On both side plates of a sheet feeder a hood covers the lift's upper sprockets and chains, and this part is the band that joins the hood's flat 1.2 mm face, welded into it, to the plate. From the lift shaft's axis, the chains reach 62 mm downstream and 197 mm upstream, and leave downward; the hood's two 10 mm fixing posts stand 110 mm downstream and 85 mm upstream with their tops 85 mm up; and screw heads stand 58.7 mm off the plate. A guard's top lies 4 mm below the axis under the downstream end, a bracket passes 96 mm above the axis, the shorter plate ends 215 mm upstream, and 240 bands a year are needed.

The band has to go round chains and posts in a narrow space, and stay open below where the chains run out. A strip of 1.2 mm DC01, bent into an upside-down U, does that in one piece with only two bends, each of 40 mm inside radius.

- **Width, 61 mm:** less the 1.2 mm face, this leaves 59.8 mm inside, 1.1 mm more than the screw heads need.
- **Top, 87 mm above the shaft's axis:** the inside clears the posts, by 0.2 mm where the first one stands in the bend, and the bracket passes 9 mm above.
- **Lower edges, 3 mm below the axis:** they stop 1 mm over the guard.
- **Length, 360 mm:** it runs from 145 mm downstream, round the first post, to the shorter plate's end at 215 mm, where it clears the chain by 17 mm.

The band is plain across its width, so the same piece fits the near and the far side. It is powder-coated once the face is welded in.

The model, in OpenSCAD:

```openscad
// Feed hood rim. x counts upstream from the lift shaft's axis, z from the floor; the axis is at z = 940.
// IN and HOOD_Y are the distances of the plate and of the hood's outer face from the machine's middle; the band itself is centred on y = 0.

$fn = 192;

IN = 360;
SHEET = 1.2;
HOOD_X = [-145, 215];
HOOD_Z = [937, 1027];
HOOD_RADIUS = 40;  // inside the bends
HOOD_Y = 299;
eps = 0.01;

// The hood's arch, inset from its outer face and extended below its open end.
module arch(inset = 0, below = 0) {
    bend = HOOD_RADIUS + SHEET;
    spring = HOOD_Z[1] - bend;
    hull() {
        translate([HOOD_X[0] + inset, HOOD_Z[0] - below])
            square([HOOD_X[1] - HOOD_X[0] - 2 * inset, spring - HOOD_Z[0] + below]);
        for (x = [HOOD_X[0] + bend, HOOD_X[1] - bend])
            translate([x, spring])
                circle(r = bend - inset);
    }
}

module rim() {
    rotate([90, 0, 0])
        linear_extrude(height = IN - HOOD_Y, center = true)
            difference() {
                arch();
                arch(inset = SHEET, below = eps);
            }
}

rim();
```
